- Sits between the two stages of a coolant pump. It closes the underside of the return vanes and holds the ceramic bush that steadies the shaft.
- Depths are taken from the underside of the chamber floor above.
- That floor has a 35 mm hole in its middle. The bush goes in through it, and the bush's flange stands in it.
- Return vanes: six 304 strips, 1 mm thick and 4 mm high, welded to the floor; they lie between 19 and 48.3 mm radius.
- Bush: alumina, 21.05 mm seat, 4 mm long, its lower end at 5 mm depth; a 23 mm flange sits above the seat. It must stay tight from 20 to 60 °C.
- Impeller: its top face turns at 7 mm depth.
- Chamber bore: 107.6 mm. 40 l/min must pass round the plate's rim.
- Side load through the bush: 45 N.
- The bush must run true to the chamber, whatever the welding does.
- 20,000 pumps a year, one plate in each.

A ceramic bush needs more than the edge of a thin sheet to sit in. The plate is therefore pressed from 1 mm 304 with a collar drawn up in its middle, 4 mm high. The bush's flange stops on the collar's top edge. The drawing radius takes the lower 2 mm, so the bush is gripped over the upper 2 mm.

Welding to the vanes can pull the collar off centre, and a reamer would only follow it. The collar is therefore drawn with a smaller bore, which is turned out to 21 mm after welding, true to the chamber. The bush is 0.05 mm larger. Heating the collar by 280 °C opens it by 21 × 17 × 10⁻⁶ × 280 = 0.10 mm, and the bush drops in. At 60 °C the steel outgrows the alumina by only about 0.008 mm, so the fit holds.

The disc is 98 mm across, enough to cover the vanes. The 4.8 mm left round it has 1,550 mm², and 40 l/min passes at 0.43 m/s. Below, 2 mm stays free to the impeller.

The model, in OpenSCAD:

```openscad
// Bearing plate. z = 0 is its underside, at 5 mm depth; z points up, toward the chamber floor.

$fn = 192;

PLATE_T = 1;
GUIDE_D = 98;
BUSH_D = 21;
COLLAR_H = 4;

BEND_R = 2 * PLATE_T;  // outside of the bend, between bore and underside

function arc(centre, r, from, to, steps = 24) =
    [for (i = [0:steps])
        let (a = from + (to - from) * i / steps)
        centre + r * [cos(a), sin(a)]];

// The section of the formed sheet, from the collar out to the rim.
module sheet_section() {
    bend = [BUSH_D / 2 + BEND_R, BEND_R];

    polygon(concat(
        [[BUSH_D / 2, COLLAR_H]],
        arc(bend, BEND_R, 180, 270),
        [[GUIDE_D / 2, 0], [GUIDE_D / 2, PLATE_T]],
        arc(bend, BEND_R - PLATE_T, 270, 180),
        [[BUSH_D / 2 + PLATE_T, COLLAR_H]]
    ));
}

// A round pressing.
rotate_extrude()
    sheet_section();
```
